An insulating barrier, 6 mm thick, stands across a transformer and closes the air path round its coils. Design the bracket that ties the barrier's top to a steel rail running at right angles to it. There is one at the front rail and one at the rear, so 300 a year.

Datums are the barrier's face and the rail's outer side face. The rail has a tapped M6 hole 43 mm from the barrier and 25 mm below the rail's top. The barrier has a 6.6 mm hole at the same height, 29 mm out from the rail. A frame post lies against the same side of the rail, with its edge 70.6 mm from the barrier.

The barrier must be set to the coils on assembly, by about 2 mm along the rail and across it. With all that it carries it weighs about 25 kg, shared by four brackets: about 60 N here.

Two faces at right angles, with one bolt in each, make a simple folded angle. It is laser cut from 4 mm S235, bent once with a 4 mm inside radius, and painted. It is 32 mm wide.

The leg on the rail is 67 mm long. That leaves 70.6 - 67 = 3.6 mm to the post, so the bracket can still move outward when the barrier is set. The leg on the barrier is 42 mm long.

Both holes are slots, 11 x 6.6 mm, centred 43 and 29 mm from the outside of the corner. An M6 bolt can move 2.5 mm either way in them. One slot runs along the rail and the other across it, so the two adjustments are independent.

Strength does not decide the thickness. If the whole 60 N pushed along the rail, 25 mm from the other leg, the bend would see 60 x 25 / (32 x 4² / 6) = 18 MPa.

The part in CadQuery (millimetres):

```python
"""Upper bracket."""

import cadquery as cq

CLEAR = {3: 3.4, 4: 4.5, 6: 6.6, 10: 11, 12: 14, 16: 17.5, 20: 22}  # clearance holes by thread
BRACKET_T, BRACKET_LEG, BRACKET_BOLT = 4, 42, 29
BRACKET_SLOT = 11  # for setting the barrier to the coils
UPPER_BRACKET = dict(wide=32, long=67, hole=43)

b = UPPER_BRACKET

p = (
    cq.Workplane("XY")
    .polyline([
        (0, 0),
        (-b["long"], 0),
        (-b["long"], -BRACKET_T),
        (-BRACKET_T, -BRACKET_T),
        (-BRACKET_T, -BRACKET_LEG),
        (0, -BRACKET_LEG),
    ])
    .close()
    .extrude(b["wide"] / 2, both=True)
    .edges(cq.selectors.NearestToPointSelector((-BRACKET_T, -BRACKET_T, 0)))
    .fillet(BRACKET_T)
    .edges(cq.selectors.NearestToPointSelector((0, 0, 0)))
    .fillet(2 * BRACKET_T)
)

for plane, u in (("XZ", -b["hole"]), ("YZ", -BRACKET_BOLT)):
    slot = (
        cq.Workplane(plane)
        .center(u, 0)
        .slot2D(BRACKET_SLOT, CLEAR[6])
        .extrude(BRACKET_T, both=True)
    )
    p = p.cut(slot)

result = p
```
